In the clamp of a rotary indexer, a thin part between the piston and a brake disc must take half of the 250 N m holding torque into the housing without any play, so that the piston takes none. Its rim is pinched between two flat rings, from 76 mm radius in front and 75 behind, out to 86 mm, inside a 173 mm register and crossed by twelve M6 screws on a 162 mm circle; measured from the front ring, the brake disc lies 0.6 mm behind and must run free when unclamped, and the piston, from 52 to 60 mm radius, pushes this part back 0.2 mm with up to 40.8 kN. Twelve 6 mm return springs and two 4 mm guide pins, at 0° and 180°, cross it on a 133 mm circle, the screws and springs both starting at 15°; it works dry, and 400 are needed yearly.

The part must be stiff in twist but soft endwise, which a flat ring of hard spring strip gives. It is laser-cut from stainless 301.

- **Thickness:** 0.5 mm, which leaves 0.1 mm to the brake disc. Over the free span from 60 to 75 mm radius, a 0.2 mm push bends it to about 3 × 190,000 × 0.5 × 0.2 / 15² = 250 MPa, low for hard strip.
- **Torque:** at the spring holes, the weakest circle, 125 N m is 1.9 kN on 159 mm² of steel, or 12 MPa.
- **Outside:** 172 mm, 0.5 mm clear of the register all round.
- **Inside:** 102 mm, 1 mm beyond the piston's grip.
- **Holes:** 6.6 mm for the screws, 7.5 mm for the springs and 4.5 mm for the pins. Friction at the pinched rim holds the disc, so the play round the screws does no harm. The spring holes lie near the middle of the free span, where bending is least.

The part in CadQuery (millimetres):

```python
"""Spring disc."""

import cadquery as cq

CLEAR = {3: 3.4, 4: 4.5, 5: 5.5, 6: 6.6, 8: 9}

SPRING_DISC_T = 0.5  # pinched at its rim, it takes the torque on the piston's side without play
GUIDE_PIN = 4  # two loose pins keep the springs' seats in line, and carry no torque
GRIP_R = 52  # the piston grips the disc from here to 60 mm radius; from there to the pinched rim it is free to flex
REGISTER_R = 86.5
COVER_CIRCLE, COVER_SCREWS, SPRING_CIRCLE, SPRINGS, SPRING_D = 162, 12, 133, 12, 6

result = (
    cq.Workplane("XY")
    .circle(REGISTER_R - 0.5)
    .circle(GRIP_R - 1)
    .extrude(SPRING_DISC_T)
    .faces(">Z")
    .workplane(origin=(0, 0, 0))
    .polarArray(COVER_CIRCLE / 2, 180 / COVER_SCREWS, 360, COVER_SCREWS)
    .hole(CLEAR[6])
    .polarArray(SPRING_CIRCLE / 2, 180 / SPRINGS, 360, SPRINGS)
    .hole(SPRING_D + 1.5)
    .polarArray(SPRING_CIRCLE / 2, 0, 360, 2)
    .hole(CLEAR[GUIDE_PIN])
)
```
